- Lower half of an antistatic box for wafers on film frames; 30,000 a year.
- Datum: lower edge's centre, z up.
- Frames: 25, 228 mm across, 212 over four flats, 32.5 high, 3.1 kg. At most 2.5 mm off centre; 50 mm finger gaps at the flats.
- Cover: 250 mm square, corners R42, 2 mm skirt landing at z 8. Each diagonal has a slot, radius 140 to 146.2, 31 wide; its inner lip, at z 51.7, falls inward at 15°. Hold it against 13.5 N; 15 N from a fingertip frees it.
- Side shock 25 g. The cover's round inner wall, radius 122.3 above z 14 (20.3 on diagonals), can take thrust.
- Ceiling outside the finger gaps: z 68 from radius 113 to 119, z 58 beyond, z 48 near the slots, but z 40 under a rib across each corner at radius 136.
- Stands on a flat lid ring, radius 94 to 119, under 105 N.
- −10 to 60 °C, washed, static-dissipative.

Thin walls, springs and a floor in one washable piece point to injection moulding in carbon-filled PP.

- Four curved walls, 230 mm in bore, leave 59 mm gaps. Ribs 213.8 mm apart locate the flats. Flanges and a back rib reach to within 1 mm of the cover's inner wall, which backs the 2.6 mm walls in a side shock.
- Corner pedestals fit inside the skirt with 0.5 mm play.
- On each diagonal stands a blade, 27 mm wide and 40 high, whose hook laps the lip by 2 mm. About 8 N at the tip frees it. The hook's face is raked 15° like the lip, so a pull draws it in.
- A window through each pedestal admits the steel that forms the hook, so the tool needs no slides.
- The underside is cored to a 2 mm wall. Sixteen ribs under the pocket walls reach down to z 4.5 as stacking feet, so the rim drops round the lid ring below.

The model, in build123d:

```python
"""Base."""

from math import copysign, radians, sin, sqrt, tan
from build123d import *

SIZE, HEIGHT, CORNER_R = 250, 70, 42
WALL, RIB = 2, 1.5
DRAFT, RIB_DRAFT, SHUT_OFF_DRAFT = 1, 0.6, 3
SLOPE, RIB_SLOPE = tan(radians(DRAFT)), tan(radians(RIB_DRAFT))
EDGE_R, ROOT_R = 1, 0.5
GATE_D, GATE_RING_R, GATE_RING_DEPTH = 4, 5, 0.5
CORNERS, CORNER_AT = (45, 135, 225, 315), (SIZE / 2 - CORNER_R) * sqrt(2)
STANDING, OUTWARD = (Align.CENTER, Align.MIN), (Align.MIN, Align.CENTER)
FRAME_D, FRAME_FLATS = 228, 212
FRAME_PLAY, FLAT_PLAY = 1, 0.9  # a side; still free at -10 C with 0.3% more shrinkage
SEAT_Z, FLOOR_Z, PLATFORM_R = 8, 20, 122
PEDESTAL_W, PEDESTAL_TIP_R, PEDESTAL_ROOT_R = 43, 11, 3
SKIRT_PLAY = 0.5  # round the pedestals
CHANNELS, CHANNEL_W, CHANNEL_END_R = 6, 31, 110
CROSS_RIB_R, CROSS_RIB_A = 75, 25
SEAM_W, SEAM_DEPTH = 0.8, 0.1
HUB_R, HUB_BOSS_R, HUB_RECESS_R = 36.5, 22, 10.5
GATE_PAD_R, GATE_PAD_H = 7, 1
DEGATE_D, DRILL_POINT = 4.2, 118  # the drill that takes the sprue's stub off
EJECTOR_D, EJECTOR_AT, EJECTOR_DEPTH, EJECTOR_ANGLES = 10, 104, 0.2, (0, 180, *CORNERS)
POCKET_R, POCKET_WALL = FRAME_D / 2 + FRAME_PLAY, 2.6  # at the root
WALL_TOP_Z, WALL_STEP_Z, WALL_CORNER_R = 67.5, 55.5, 3
WALL_STEP_A, FLANGE_A, WALL_END_A = 25, 27.5, 30
LOCATOR_AT, LOCATOR_LEAD, LOCATOR_LEAD_H = 37, 2.5, 4  # from the middle of the frame's flat
FLANGE_R, FLANGE_LEAD = 121.7, 1.5
BACK_RIB = ((119, 54, 0.5), (122, 44, 2.5))  # reach, top and lead-in of each step
FOOT_ANGLES, FOOT_R, FOOT_Z = (14, FLANGE_A), 111, 4.5  # ribs under each half of a wall
LATCH_R, LATCH_T, LATCH_W, LATCH_TOP_Z, LATCH_CORNER_R = 141, 2, 27, 60, 2.5  # 8 N at the tip free a hook
HOOK_LAP, HOOK_LAND = 2, 0.8
HOOK_RAKE, HOOK_PLAY = 15, 0.4  # raked back, so that a pull draws the hook in; the play lets it over the lip
WINDOW_R, WINDOW_W, WINDOW_LAND = 134.5, 26.6, 0.5  # window and hook lie within the blade's width
GUSSETS = ((-11.5, 4, 1.8, 16), (0, 3, 2.5, 22), (11.5, 4, 1.8, 16))  # place, width, depth, height
ROOT_RIBS, ROOT_RIB_H = (-12.5, 0, 12.5), 6  # under each pedestal
GRIP_Z, GRIP_W, GRIP_RISE = (52, 46, 40, 31, 27), 20, 0.2
WELL_Z = 42
SLOT_R = 140
PAD_H = 1
LIP_L = 2.7
RAKE = tan(radians(HOOK_RAKE))
LIP_Z = WELL_Z + PAD_H + LIP_L * RAKE
HOOK_R, HOOK_Z = SLOT_R - HOOK_LAP, SEAT_Z + LIP_Z + HOOK_PLAY - HOOK_LAP * RAKE
THROAT_R = LATCH_R - (HOOK_Z - FLOOR_Z + WALL) * RIB_SLOPE
HEEL, THROAT = (LATCH_R, FLOOR_Z - WALL), (THROAT_R, HOOK_Z + (THROAT_R - HOOK_R) * RAKE)  # the blade's inner face


def level(z):
    return Plane.XY.offset(z)


def edges_at(part, z):
    """The edges that lie flat at height z."""
    return part.edges().filter_by(lambda e: all(abs((e @ u).Z - z) < 1e-3 for u in (0, 0.5, 1)))


def gate_ring(z, depth):
    """The groove round the gate's axis, in a face at height z."""
    with BuildPart() as groove, Locations((0, 0, z - depth / 2)):
        Cone(GATE_RING_R - depth, GATE_RING_R, depth)
        Cylinder(GATE_D / 2, depth, mode=Mode.SUBTRACT)
    return groove.part


def rib_section(thickness, root, tip):
    """A drafted rib seen from its end, from height root to height tip, rounded into a foot inside the wall."""
    half, sole = thickness / 2, root - copysign(WALL / 2, tip - root)
    with BuildSketch() as section:
        Polygon((0, sole), (half + EDGE_R, sole), (half + EDGE_R, root), (half, root),
                (half - abs(tip - root) * RIB_SLOPE, tip), (0, tip), align=None)
        fillet(section.vertices().sort_by_distance((half, root))[0], ROOT_R)
        mirror(about=Plane.YZ)
    return section.sketch


def rib(thickness, *outline):
    """A rib along X; its outline (x, z) starts and ends on the wall that carries it."""
    (start, root), (end, _) = outline[0], outline[-1]
    tip = max((z for _, z in outline), key=lambda z: abs(z - root))
    sole = root - copysign(WALL, tip - root)
    with BuildPart() as web:
        with BuildSketch(Plane.YZ):
            add(rib_section(thickness, root, tip))
        extrude(amount=SIZE)
        with BuildSketch(Plane.XZ):
            Polygon(*outline, (end, sole), (start, sole), align=None)
        extrude(amount=SIZE, both=True, mode=Mode.INTERSECT)
    return web.part


def base_form(inset):
    """Plate, platform and hub as a solid: the outside at inset 0, the hollow below at inset WALL."""
    seat, floor = SEAT_Z - inset, FLOOR_Z - inset
    margin = WALL + SKIRT_PLAY + inset
    with BuildPart() as form:
        with BuildSketch():
            RectangleRounded(SIZE - 2 * inset, SIZE - 2 * inset, CORNER_R - inset)
        extrude(amount=seat, taper=DRAFT)

        # Platform, and the pedestals that centre the skirt
        with BuildSketch(level(seat)) as plan:
            for angle in CORNERS[:2]:
                Rectangle(2 * SIZE, PEDESTAL_W - 2 * inset, rotation=angle)
            RectangleRounded(SIZE - 2 * margin, SIZE - 2 * margin, CORNER_R - margin, mode=Mode.INTERSECT)
            Circle(PLATFORM_R - inset)
            fillet(plan.vertices().sort_by_distance((0, 0, 0))[-8:], PEDESTAL_TIP_R - inset)
            fillet(plan.vertices().sort_by_distance((0, 0, 0))[:8], PEDESTAL_ROOT_R + inset)
        extrude(amount=floor - seat, taper=DRAFT)

        # Radial channels, and the hub's well inside its ring rib
        with BuildSketch(level(floor)):
            with PolarLocations(CHANNEL_END_R, CHANNELS, start_angle=90):
                Rectangle(2 * CHANNEL_END_R, CHANNEL_W + 2 * inset)
            Circle(CHANNEL_END_R + inset, mode=Mode.INTERSECT)
            Circle(HUB_R + RIB, mode=Mode.SUBTRACT)
            Circle(HUB_R + inset)
        extrude(amount=seat - floor, taper=DRAFT, mode=Mode.SUBTRACT)

        # Hub boss with its recess
        with BuildSketch(level(seat)):
            Circle(HUB_BOSS_R - inset)
        extrude(amount=floor - seat, taper=DRAFT)
        with BuildSketch(level(floor)):
            Circle(HUB_RECESS_R + inset)
        extrude(amount=seat - floor, taper=DRAFT, mode=Mode.SUBTRACT)

        boss, platform = form.faces().filter_by(Plane.XY).group_by(Axis.Z)[-1].sort_by(SortBy.AREA)
        fillet(boss.edges() + platform.outer_wire().edges(), ROOT_R if inset else EDGE_R)
        fillet(edges_at(form, seat), ROOT_R)
    return form.part


def pocket_wall():
    """One of the four walls round the frames, centred on +X."""
    high, low = WALL_TOP_Z - FLOOR_Z, WALL_STEP_Z - FLOOR_Z
    middle, flat = POCKET_R + POCKET_WALL / 2, FRAME_FLATS / 2 + FLAT_PLAY
    end, behind = middle * sin(radians(WALL_END_A - WALL_STEP_A)), sqrt(middle**2 - LOCATOR_AT**2)
    under, side = FLOOR_Z - WALL, PLATFORM_R - WALL / 2

    def brace(reach, top, lead):
        edge = reach - (top - lead - FLOOR_Z) * RIB_SLOPE
        return rib(WALL, (reach, FLOOR_Z), (edge, top - lead), (edge - lead, top), (middle, top), (middle, FLOOR_Z))

    with BuildPart() as wall:
        with BuildSketch(Plane.XZ), Locations((middle, 0)):
            add(rib_section(POCKET_WALL, FLOOR_Z, WALL_TOP_Z))
        revolve(axis=Axis.Z, revolution_arc=WALL_END_A + 2)

        # Stepped end, whose flange stays below the cover's ceiling
        with BuildSketch(Plane.YZ.rotated((0, 0, WALL_STEP_A))) as step:
            Polygon((end, FLOOR_Z), (2 * end, FLOOR_Z), (2 * end, HEIGHT), (-end, HEIGHT), (-end, WALL_TOP_Z),
                    ((low - high) * SLOPE, WALL_TOP_Z), (0, WALL_STEP_Z), (end - low * SLOPE, WALL_STEP_Z), align=None)
            fillet(step.vertices().sort_by_distance((0, WALL_TOP_Z))[0], WALL_CORNER_R)
        extrude(amount=SIZE, mode=Mode.SUBTRACT)

        # Outer flange; under a side blow it bears on the cover's inner wall
        with PolarLocations(0, 1, FLANGE_A):
            add(brace(FLANGE_R, WALL_STEP_Z, FLANGE_LEAD))

        # Inner rib: a ramp leads the frame's flat onto a narrow land without draft, so all frames have equal play
        with Locations(Rot(Z=45) * Pos(Y=-LOCATOR_AT)):
            add(rib(WALL, (flat, FLOOR_Z), (flat, WALL_STEP_Z - LOCATOR_LEAD_H), (flat + LOCATOR_LEAD, WALL_STEP_Z),
                    (behind, WALL_STEP_Z), (behind, FLOOR_Z)))

        # Feet tie the root to the platform's side, and stand on the lid ring of a box below
        lean = (under - FOOT_Z) * SLOPE
        with Locations([Rot(Z=angle) for angle in FOOT_ANGLES]):
            add(rib(RIB, (FOOT_R, under), (FOOT_R + lean, FOOT_Z), (side - lean, FOOT_Z), (side, under)))
        mirror(about=Plane.XZ)

        # Stepped rib behind the middle, which centres the cover before the hooks meet their slots
        for sizes in BACK_RIB:
            add(brace(*sizes))
    return wall.part


def over_window(*outline):
    """An outline (x, z) as wide as the window, whose sides lean in at the angle at which steel shuts on steel."""
    with BuildPart() as prism:
        with BuildSketch(Plane.XZ):
            Polygon(*outline, align=None)
        extrude(amount=LATCH_W, both=True)
        with BuildSketch(Plane.YZ), Locations((0, FLOOR_Z - WALL)):
            Trapezoid(WINDOW_W, HEIGHT, 90 - SHUT_OFF_DRAFT, align=STANDING)
        extrude(amount=SIZE, mode=Mode.INTERSECT)
    return prism.part


def latch():
    """One of the four spring blades, on +X, with its hook facing the centre."""
    back, middle = LATCH_R + LATCH_T, LATCH_R + LATCH_T / 2
    lean = (LATCH_TOP_Z - FLOOR_Z) * RIB_SLOPE
    with BuildPart() as blade:
        add(rib(LATCH_W, (LATCH_R, FLOOR_Z), (LATCH_R + lean, LATCH_TOP_Z), (back - lean, LATCH_TOP_Z), (back, FLOOR_Z)))
        fillet(edges_at(blade, LATCH_TOP_Z).sort_by(SortBy.LENGTH)[:2], LATCH_CORNER_R)
        add(over_window(HEEL, THROAT, (HOOK_R, HOOK_Z), (HOOK_R + HOOK_LAND * SLOPE, HOOK_Z + HOOK_LAND),
                        (LATCH_R + lean, LATCH_TOP_Z), (middle, FLOOR_Z - WALL)))

        # The ridges on the back are steps that thicken the blade downward and draw straight
        stairs = [(back + (count + rise) * GRIP_RISE - (z - FLOOR_Z) * RIB_SLOPE, z)
                  for count, z in enumerate(GRIP_Z) for rise in (0, 1)]
        root = back + len(GRIP_Z) * GRIP_RISE
        with BuildSketch(Plane.XZ) as ridges:
            Polygon((middle, GRIP_Z[0]), *stairs, (root, FLOOR_Z), (root + EDGE_R, FLOOR_Z), (middle, FLOOR_Z - EDGE_R),
                    align=None)
            fillet(ridges.vertices().sort_by_distance((root, FLOOR_Z))[0], ROOT_R)
        extrude(amount=GRIP_W / 2, both=True)

        # Gussets at the root
        for y, width, depth, rise in GUSSETS:
            with Locations((0, y)):
                add(rib(width, (back + depth, FLOOR_Z), (back - rise * SLOPE, FLOOR_Z + rise), (middle, FLOOR_Z)))
    return blade.part


def root_ribs():
    """Ribs under a pedestal, from the blade's root into the end wall; they keep the hook in under a pull."""
    wall_r = CORNER_R - SKIRT_PLAY - 1.5 * WALL
    with BuildPart() as ribs:
        with BuildSketch(level(FLOOR_Z - WALL)):
            for y in ROOT_RIBS:
                with Locations((LATCH_R + ROOT_R, y)):
                    Rectangle(CORNER_AT + sqrt(wall_r**2 - y**2) - LATCH_R - ROOT_R, RIB, align=OUTWARD)
        extrude(amount=-ROOT_RIB_H, taper=DRAFT)
    return ribs.part


def hook_window():
    """The room through a pedestal and up to its hook, in which the mould's steel stands."""
    land = HOOK_R - WINDOW_LAND, HOOK_Z - WINDOW_LAND * RAKE
    return over_window(HEEL, THROAT, land, (WINDOW_R, FLOOR_Z - WALL))


wall, blade, ribs, window = pocket_wall(), latch(), root_ribs(), hook_window()
with BuildPart() as base:
    add(base_form(0))
    add(base_form(WALL), mode=Mode.SUBTRACT)  # underside cored to an even wall

    # A fine seam round the floor, and in line with it a curved rib across each channel
    with BuildSketch(Plane.XZ), Locations((CROSS_RIB_R, FLOOR_Z)):
        Polygon((-SEAM_W / 2, 0), (0, -SEAM_DEPTH), (SEAM_W / 2, 0), align=None)
    revolve(axis=Axis.Z, mode=Mode.SUBTRACT)
    with BuildSketch(Plane.XZ), Locations((CROSS_RIB_R, SEAT_Z)):
        Trapezoid(RIB, FLOOR_Z - SEAT_Z, 90 - RIB_DRAFT, align=STANDING)
    cross_rib = revolve(axis=Axis.Z, revolution_arc=CROSS_RIB_A, mode=Mode.PRIVATE)
    with PolarLocations(0, CHANNELS, 90 - CROSS_RIB_A / 2):
        add(cross_rib)

    # Pad over the gate, and under it the point of the drill
    with Locations((0, 0, SEAT_Z + GATE_PAD_H / 2)):
        Cone(GATE_PAD_R, GATE_PAD_R - GATE_PAD_H, GATE_PAD_H)
    add(gate_ring(SEAT_Z + GATE_PAD_H, GATE_RING_DEPTH), mode=Mode.SUBTRACT)
    point = DEGATE_D / 2 / tan(radians(DRILL_POINT / 2))
    with Locations((0, 0, SEAT_Z - WALL + point / 2)):
        Cone(DEGATE_D / 2, 0, point, mode=Mode.SUBTRACT)

    # Ejector lands, sunk below the floor
    with Locations([Rot(Z=angle) * Pos(EJECTOR_AT, 0, FLOOR_Z) for angle in EJECTOR_ANGLES]):
        Cylinder(EJECTOR_D / 2, 2 * EJECTOR_DEPTH, mode=Mode.SUBTRACT)

    with PolarLocations(0, 4, 45):
        add(wall)
        add(blade)
        add(ribs)
        add(window, mode=Mode.SUBTRACT)

result = base.part
```
